Please design the pin by which a lowering hook holds a pipe crawler on its way down a manhole.

Two are used, one on each flank of an aluminium lid. Each goes into an M6 thread, 12 mm deep, square to an upright flat. The hook's prong is 6 mm thick, lies against that flat and has a notch for a 10 mm pin. A jerk loads one pin with 300 N upward, across its axis. The pin stays on the crawler for life, in sewage and grit, and the hook is put on and off at every manhole. We need 240 a year.

This is a short shouldered pin, turned in one piece from stainless 303, which machines freely and needs no coating that the hook could scrape off.

The head is 10 mm in diameter to suit the notch and 7 mm long, 1 mm more than the prong. A 0.8 mm chamfer helps the notch on. The M6 thread reaches 9 mm into the 12 mm hole. Next to the head it ends in a relief of 4.6 x 2 mm, so the shoulder seats flat on the lid.

That relief is the weakest section. The prong's middle lies 3 mm outside the flat, and the relief ends 2 mm inside it: 300 N x 5 mm = 1,500 N mm. Divided by 9.6 mm³ this is 156 MPa, about two thirds of the yield stress. A tightened shoulder takes part of that bending. Threadlocker keeps the pin from working loose.

With a plain round head the pin could not be tightened properly: a key would have nothing to grip, and pliers would score it. Its outer end therefore has a hexagon socket, 4 mm across flats and 3 mm deep, which leaves 4 mm of solid head next to the shoulder.

The part in FreeCAD (millimetres):

```python
"""Hook stud."""

import math
import FreeCAD as App
import Part
from FreeCAD import Vector

STUD = (10, 7)
STUD_SOCKET = (4, 3)  # hexagon for the key: across flats, and depth


def corners(points):
    """A closed (r, z) profile; a third number breaks that corner with a chamfer."""
    out = []
    for before, (r, z, *size), after in zip(points[-1:] + points[:-1], points, points[1:] + points[:1]):
        for other in (before, after) if size else ():
            share = size[0] / math.dist((r, z), other[:2])
            out.append((r + (other[0] - r) * share, z + (other[1] - z) * share))
        if not size:
            out.append((r, z))
    return out


def half_section(points):
    vertices = [Vector(r, 0, z) for r, z in corners(points)]
    return Part.Face(Part.makePolygon(vertices + vertices[:1]))


STUD_THREAD, STUD_L, STUD_RELIEF = 6, 9, (4.6, 2)
STUD_PROFILE = [(0, -STUD_L), (STUD_THREAD / 2, -STUD_L, 0.6), (STUD_THREAD / 2, -STUD_RELIEF[1]), (STUD_RELIEF[0] / 2, -STUD_RELIEF[1]), (STUD_RELIEF[0] / 2, 0),
                (STUD[0] / 2, 0), (STUD[0] / 2, STUD[1], 0.8), (0, STUD[1])]

stud = half_section(STUD_PROFILE).revolve(Vector(0, 0, 0), Vector(0, 0, 1), 360)

socket_radius = STUD_SOCKET[0] / 2 / math.cos(math.pi / 6)
hexagon = [Vector(socket_radius * math.cos(i * math.pi / 3), socket_radius * math.sin(i * math.pi / 3), STUD[1])
           for i in range(6)]
socket = Part.Face(Part.makePolygon(hexagon + hexagon[:1])).extrude(Vector(0, 0, -STUD_SOCKET[1]))
stud = stud.cut(socket)

result = stud
Part.show(result)
```
